Output gear and shaft of a steering servo: 1.02 N m at stall, with up to 124 N of side pull 18.5 mm above the datum, which is the lower bearing's underside.

- 0 to 3 mm: bearing 6 x 10 x 3 on a fixed spigot. A 9.8 mm wave washer, 0.3 mm high when working, pushes the gear upward from it.
- 1.75 to 6 mm: driving pinion, 13 teeth, module 0.4, shift +0.45, 11 mm away; ratio about 3.2.
- 6 to 7.8 mm: the 14.4 mm wheel that turns with this pinion; it passes over the gear's teeth and comes within 3.8 mm of the gear's axis.
- From 3.3 mm up: room for a plastic sensor drive, 5.4 x 4 mm with round ends, 4.1 deep.
- 8.35 to 11.35 mm: bearing 6 x 12 x 3.
- 11.8 to 12.65 mm: sealing bore, 6.3 mm.
- 12.95 to 16.15 mm: 23-tooth, 5.9 mm spline, M3 thread in the end.

Fixed ribs up to 1.4 mm high, at 6.5 to 8.4 mm radius, have their edges 1.2 mm behind the axis. They must stop it at ±90°. Clear radius 8.8 mm; 20,000 a year.

Teeth, spline, slot and a stop lug on one shaft would mean many separate cuts. At this volume metal injection moulding forms them together, in 42CrMo4. The bearing seats are ground afterwards, and the groove and thread are cut.

Centres of 11 mm at module 0.4 give 42 teeth, with a 4 mm face for about 130 N. The teeth are hardened. The lower bearing sits inside a 12.4 mm hub, which saves height and leaves 1.2 mm of wall. The recess is 3.3 mm deep for bearing and washer, with the drive's slot above.

A 7 mm collar bears on the upper bearing's inner ring, so the washer removes end play. An O-ring of 0.8 mm cord fits a 5 mm groove. The lug is 2.4 mm wide, so its flank meets the ribs at exactly 90°. Taking both stresses together, the weakest section is the spline's 4.8 mm root round the thread: 55 MPa in shear, 73 in bending.

CAD program (build123d, mm):

```python
"""Output gear. The brief's datum, the lower bearing's underside, is at z = LOWER_Z = 25.35 here."""

from functools import cache
from math import acos, atan2, cos, hypot, pi, radians, sin, tan
from typing import NamedTuple
from build123d import *

UPPER_SEAM = 23
REBATE = 1.3
LEAD_IN = 0.3
HUB_Z = 38.3
SHAFT_TOP = 41.5


class Gear(NamedTuple):
    teeth: int
    module: float
    shift: float
    tip_d: float
    backlash: float = 0
    pressure_angle: float = 20

    @property
    def root_d(self):
        return self.module * (self.teeth + 2 * self.shift - 2.5)


OUTPUT_WHEEL = Gear(42, 0.4, -0.45, 17.2, 0.05)
SPLINE = Gear(23, 0.24, -0.2, 5.9, 0, 30)  # 23-tooth servo spline
FINE_FACE = 1.5
THIRD_FACE = 1.8
OUTPUT_FACE = 4
END_FLOAT, RUNNING_GAP = 0.15, 0.2  # a gear that rises by its float still clears its neighbour by the gap
WHEEL_GAP = END_FLOAT + RUNNING_GAP
THIRD_STUB_L = THIRD_FACE + RUNNING_GAP  # the seat of the wheel above the driving pinion stands proud of that wheel by the gap
FLANGE_T = 0.3
DECK_Z = UPPER_SEAM - REBATE
DECK_T = 1.4
DECK_TOP = DECK_Z + DECK_T
FIRST_Z = DECK_TOP + FLANGE_T
SECOND_Z = FIRST_Z + FINE_FACE + WHEEL_GAP
OUTPUT_Z = SECOND_Z + FINE_FACE + WHEEL_GAP
OUTPUT_TOP = OUTPUT_Z + OUTPUT_FACE
THIRD_Z = OUTPUT_TOP + 0.25  # the output is held up against its bearing, and can't rise
TRAIN_TOP = THIRD_Z + THIRD_STUB_L
UPPER_BEARING, LOWER_BEARING = (6, 12, 3), (6, 10, 3)  # MR126 and MR106, static ratings 295 and 218 N: bore, outside, width
UPPER_Z, LOWER_Z = TRAIN_TOP + WHEEL_GAP, SECOND_Z + 0.1
LOWER_TOP = LOWER_Z + LOWER_BEARING[2]
SHAFT_D = UPPER_BEARING[0]
COLLAR_D = 7
COLLAR_R = 0.5
GEAR_HUB_D = 12.4
UPPER_SEAT_D = SHAFT_D - 0.006
WAVE_H = 0.3
RECESS_TOP = LOWER_TOP + WAVE_H
SEAL_D = 5
GLAND_Z = 36.9
GLAND_W = 1.1
SLOT_W = 4
SLOT_L = 5.4
SLOT_DEPTH = 4.1
STOP_W = 2.4
STOP_R = 8.6
HORN_SCREW_D = 3
TAP_DEPTH = 5.8
TAP_DRILL_D = 2.5
TAP_DRILL_DEPTH = 7


def level(z):
    return Plane.XY.offset(z)


def edges_at(part, z):
    return part.edges().filter_by(lambda e: all(abs((e @ t).Z - z) < 1e-4 for t in (0, 0.5, 1)))


def half_section(*corners):
    """A section to revolve about z, from its corners as (diameter, z)."""
    with BuildSketch(Plane.XZ) as section:
        Polygon(*[(d / 2, z) for d, z in corners], align=None)
    return section.sketch


def toothed(gear, tip_d):
    """The outline that a round-nosed hob leaves, out to tip_d, with a tooth on +x."""
    z, m, alpha = gear.teeth, gear.module, radians(gear.pressure_angle)
    pitch_r, step = m * z / 2, 2 * pi / z
    nose = m * (pi / 4 - 1.25 * tan(alpha)) / tan(pi / 4 - alpha / 2)
    thickness = m * (pi / 2 + 2 * gear.shift * tan(alpha)) - gear.backlash

    def flank(r):
        roll = acos(pitch_r * cos(alpha) / r)
        return r, thickness / (2 * pitch_r) + tan(alpha) - alpha - tan(roll) + roll

    def root(normal):
        u, v = gear.backlash / 2 + nose * cos(normal), gear.root_d / 2 - pitch_r + nose * (1 - sin(normal))
        s = -v / tan(normal)
        return hypot(s, pitch_r + v), step / 2 - atan2(s, pitch_r + v) + (s - u) / pitch_r

    form_r = root(alpha)[0]
    side = [flank(form_r + (tip_d / 2 - form_r) * k / 4) for k in range(5)]
    foot = [side[0], root(radians(45))]
    gap = [*foot, (gear.root_d / 2, step / 2), *[(r, step - a) for r, a in reversed(foot)]]
    with BuildSketch() as outline:
        with BuildLine():
            for turn in (k * step for k in range(z)):
                place = lambda spots: [(r * cos(turn + a), r * sin(turn + a)) for r, a in spots]
                Spline(place([(r, -a) for r, a in side]))
                ThreePointArc(place([(tip_d / 2, k * side[-1][1]) for k in (-1, 0, 1)]))
                Spline(place(reversed(side)))
                Spline(place(gap))
        make_face()
    return outline.sketch


def tooth_gaps(gear, z=0):
    """The gaps between the teeth, to take from a plain round."""
    with BuildSketch(level(z)) as gaps:
        Circle(gear.tip_d / 2 + 0.5)
        add(toothed(gear, gear.tip_d + 0.03), mode=Mode.SUBTRACT)
    return gaps.sketch


@cache
def make_output_gear():
    """Wheel, shaft, spline and stop lug in one."""
    with BuildPart() as gear:
        revolve(half_section((0, LOWER_Z), (GEAR_HUB_D, LOWER_Z), (GEAR_HUB_D, OUTPUT_Z), (COLLAR_D, OUTPUT_Z), (COLLAR_D, UPPER_Z), (UPPER_SEAT_D, UPPER_Z), (UPPER_SEAT_D, HUB_Z),
                             (SPLINE.tip_d, HUB_Z), (SPLINE.tip_d, SHAFT_TOP - LEAD_IN), (SPLINE.tip_d - 2 * LEAD_IN, SHAFT_TOP), (0, SHAFT_TOP)))
        extrude(tooth_gaps(SPLINE, HUB_Z), amount=SHAFT_TOP - HUB_Z, mode=Mode.SUBTRACT)
        with BuildSketch(level(OUTPUT_Z)):
            add(toothed(OUTPUT_WHEEL, OUTPUT_WHEEL.tip_d))
        extrude(amount=OUTPUT_FACE)
        fillet(edges_at(gear, OUTPUT_TOP).filter_by(lambda e: e.is_closed), COLLAR_R)
        # underneath: the stop lug, the lower bearing's seat, and the slot for the potentiometer's drive
        with BuildSketch(level(LOWER_Z)):
            Rectangle(2 * STOP_R, STOP_W, align=(Align.MIN, Align.CENTER))
            Circle(STOP_R, mode=Mode.INTERSECT)
        extrude(amount=OUTPUT_Z - LOWER_Z)
        seat_d = LOWER_BEARING[1]
        revolve(half_section((0, LOWER_Z), (seat_d + 2 * LEAD_IN, LOWER_Z), (seat_d, LOWER_Z + LEAD_IN), (seat_d, RECESS_TOP), (0, RECESS_TOP)), mode=Mode.SUBTRACT)
        with BuildSketch(level(RECESS_TOP)):
            SlotOverall(SLOT_L, SLOT_W)
        extrude(amount=SLOT_DEPTH, mode=Mode.SUBTRACT)
        # the O-ring's groove, and the tapped hole for the horn screw
        revolve(half_section((SEAL_D, GLAND_Z), (COLLAR_D, GLAND_Z), (COLLAR_D, GLAND_Z + GLAND_W), (SEAL_D, GLAND_Z + GLAND_W)), mode=Mode.SUBTRACT)
        drilled, tapped = SHAFT_TOP - TAP_DRILL_DEPTH, SHAFT_TOP - TAP_DEPTH
        revolve(half_section((0, SHAFT_TOP), (HORN_SCREW_D, SHAFT_TOP), (HORN_SCREW_D, tapped), (TAP_DRILL_D, tapped),
                             (TAP_DRILL_D, drilled), (0, drilled - 0.3 * TAP_DRILL_D)), mode=Mode.SUBTRACT)
    return gear.part


result = make_output_gear()
```
